Each end of a plant rack's shelves has a low guard: two horizontal rails with ornament between them. This part is the round ornament, and it also holds the rails apart.

Requirements:
- The rails are 4.5 mm rods, one above the other, with 50 mm between their facing sides. The part is fixed to both.
- An oval ornament stands beside it in the same plane. Its end lies 25 mm from this part's centre, at mid-height, and is joined there.
- People may lift the whole rack by the upper rail. In the worst case one ornament takes all 31 N as a vertical pull.
- Outdoor use, coated after welding. No open joint may show.
- Yearly need: 160,000.

The rails and the oval call for a circle 50 mm across the outside, so the free choices are the wire and where the joint goes.

A ring pulled across its diameter bends most at the pulled points: M = 0.318 × 31 N × 23.75 mm = 234 N·mm. In 2.5 mm wire that is 234 / 1.53 = 153 MPa, which S235 carries. A 2 mm wire would reach about 300 MPa and yield.

The ring is one full turn of wire, bent on a CNC wire bender. Its two ends meet at the bottom, where it touches the lower rail. The weld to that rail closes the joint and hides it, so the ring needs no separate butt weld.

The model, in CadQuery:

```python
"""Ring."""

import cadquery as cq

WIRE_D = 2.5                     # rings and ovals
RING_D = 50
LOOP_R = (RING_D - WIRE_D) / 2

# The wire's section at the origin, turned about the ring's centre
result = (
    cq.Workplane("YZ")
    .circle(WIRE_D / 2)
    .revolve(360, (LOOP_R, 0, 0), (LOOP_R, 1, 0))
)
```
